Somebody will kneel on the battery. The pack's lid has to take that, 1,000 N on its middle, without reaching the live screws below.

Place it from the pack's front face and centre line. It rests on the ledges of two side covers, which run the full length, 42 to 77 mm out on each side. The covers reach from 2 mm ahead of the face to 587 mm behind it. Four 3.5 mm tapping screws go down through lid and ledges into the end walls, at 5 and 580 mm, 50 mm either side. The live screw heads lie 19 mm below the lid's underside, with a 1.5 mm plastic shield between.

The battery carries 355 V. Both side covers are painted metal and earthed by leads of their own; the lid has no lead and must get its earth from them, through bare metal where it is screwed down.

It sits in the cabin, in the dry, and comes off for service. Quantity: six a year.

Between the heads and the lid there are 19 mm, of which the shield takes 1.5, so the lid may sink by some 17 mm at the very most. A flat plate of 6061-T6, 2 mm thick, sinks by an estimated 8 mm under the knee, which leaves about half the room. A loading test should confirm it.

As the lid has no bends, it can be the harder alloy, which springs back where soft sheet would stay dented. It is laser-cut, 589 × 154.4 mm, so it covers both ledges to their outer edges and the load passes straight down into the side covers. The corners are rounded to 4 mm for hands.

Four 4 mm holes give the screws a little play, since covers and walls never line up exactly. Paint finishes it, except where it takes its earth: at assembly the lid's underside and the ledges are scraped bare round the four screw holes, so that the screws press metal on metal. Painted all over, the lid would be insulated from the covers, and a fault inside could make it live.

The part in FreeCAD (millimetres):

```python
"""Pack lid."""

import FreeCAD as App
import Part
from FreeCAD import Vector

SIDES = (-1, 1)  # left and right, or front and rear
PACK_W = 152
COVER_T = 1.2
COVER_LAP = 2
PANEL_T = 10
PARTITION_X = 95
PARTITION_T = 3
MODULE = (110, 148, 240)
MODULES = 4
MODULE_PITCH, PLENUM = MODULE[0] + 4, 25  # air rises between the modules, which have room to swell
MODULE_X = [PARTITION_X + PARTITION_T + MODULE[0] / 2 + k * MODULE_PITCH for k in range(MODULES)]
PACK_L = MODULE_X[-1] + MODULE[0] / 2 + PLENUM + PANEL_T
PACK_LID_T = 2
COVER_SCREW_Y = 50
COVER_HOLE = 4


def plate(corners, thickness, radius, holes):
    """A flat piece on z = 0 with rounded corners; holes are (x, y, diameter)."""
    points = [Vector(x, y, 0) for x, y in corners]
    outline = Part.makePolygon(points + points[:1])
    flat = Part.Face(outline).extrude(Vector(0, 0, thickness))
    upright = [e for e in flat.Edges if abs(e.CenterOfMass.z - thickness / 2) < 0.01]
    flat = flat.makeFillet(radius, upright)
    return flat.cut([Part.makeCylinder(d / 2, thickness, Vector(x, y, 0)) for x, y, d in holes])


def oblong(length, width, x=0, y=0):
    return [(x + s * length / 2, y + t * width / 2) for s, t in ((-1, -1), (1, -1), (1, 1), (-1, 1))]


WALL_X = (PANEL_T / 2, PACK_L - PANEL_T / 2)
COVER_L = PACK_L + 2 * COVER_LAP


def make_pack_lid():
    """One plate on both covers; 1000 N on its middle sinks it 8 mm, and the heads of the live screws lie 19 below."""
    return plate(oblong(COVER_L, PACK_W + 2 * COVER_T, PACK_L / 2), PACK_LID_T, 4, [(x, s * COVER_SCREW_Y, COVER_HOLE) for x in WALL_X for s in SIDES])


result = make_pack_lid()
Part.show(result)
```
